A washing robot's slewing column stands in a bearing on a 10 mm steel shelf, and a ledge on each side wall of the body carries that shelf. Measured along the wall's inner face from the column's axis, positive toward the nose, two M8 × 18 screws come down through the shelf at +70 and −70 mm, 13 mm from the wall; a 4 mm rib stands at −176 to −180 mm with its top 8 mm below the shelf's underside, and at +139 mm the nose plate leaves the wall, running 12.9 mm forward for every 18 mm inward. The column pushes the shelf sideways with up to 1.9 kN and weighs it down with about 1.3 kN, shared by two ledges, and the 3 mm wall must not be left to bend under it; the body is damp inside, and 40 ledges are needed a year.

The wall alone is too thin to take the column's push between its ends, so the ledge runs the whole way from the rib to the nose, 334 mm, and is welded to all three. The load then goes into the stiff places.

It is a flat bar shape, laser cut from 8 mm stainless 304. That thickness fills the step between rib and shelf, and gives the M8 screws 8 mm of thread, one diameter, without nuts that nobody could reach. The width is 26 mm with the holes on the middle line, which leaves 9 mm of metal on either side of each thread.

The front end is mitred over 18 mm of its width to lie against the slanting nose plate for its weld. The back end passes the rib by 2 mm. Because the piece is flat and tapped right through, the same one turned over fits the other wall. Cut edges are broken by 0.2 mm.

The model, in CadQuery:

```python
"""Shelf ledge."""

import cadquery as cq

PAD = 8
EDGE_BREAK = 0.2
HALF = 233
KINGPIN_X, NOSE_TIP, NOSE_BASE, NOSE_HALF = -322, 48, 183, 44  # the noses are measured from the kingpin
REAR_AXLE_X = 120
AXLE_PAD_HALF = 56
RIB = (30, 4)
BODY_FRONT = KINGPIN_X + NOSE_BASE
LEDGE_HALF, LEDGE_MITRE = 13, 18  # half of a shelf ledge's width, and how much of that width is mitred to the nose
SHELF_BOLTS = [(x, 0) for x in (-70, 70)]


def make_shelf_ledge(edge=EDGE_BREAK):
    """It runs from the axle rib into the corner of the nose, so that the column's side thrust does not bend the tub's wall.
    X starts at the column's axis and is positive toward the rib, so the nose lies at minus X; Y starts on the line of the holes and is positive toward the wall"""
    back, mitre = REAR_AXLE_X + AXLE_PAD_HALF + RIB[1] + 2, LEDGE_MITRE * (NOSE_BASE - NOSE_TIP) / (HALF - NOSE_HALF)
    ledge = (
        cq.Workplane("XY")
        .polyline([
            (back, -LEDGE_HALF),
            (back, LEDGE_HALF),
            (BODY_FRONT, LEDGE_HALF),
            (BODY_FRONT - mitre, LEDGE_HALF - LEDGE_MITRE),
            (BODY_FRONT - mitre, -LEDGE_HALF),
        ])
        .close()
        .extrude(PAD)
        .edges("|Z")
        .fillet(2)
    )
    if edge:
        ledge = ledge.faces("|Z").edges().chamfer(edge)
    return ledge.faces(">Z").workplane(origin=(0, 0, 0)).pushPoints(SHELF_BOLTS).hole(8)


result = make_shelf_ledge()
```
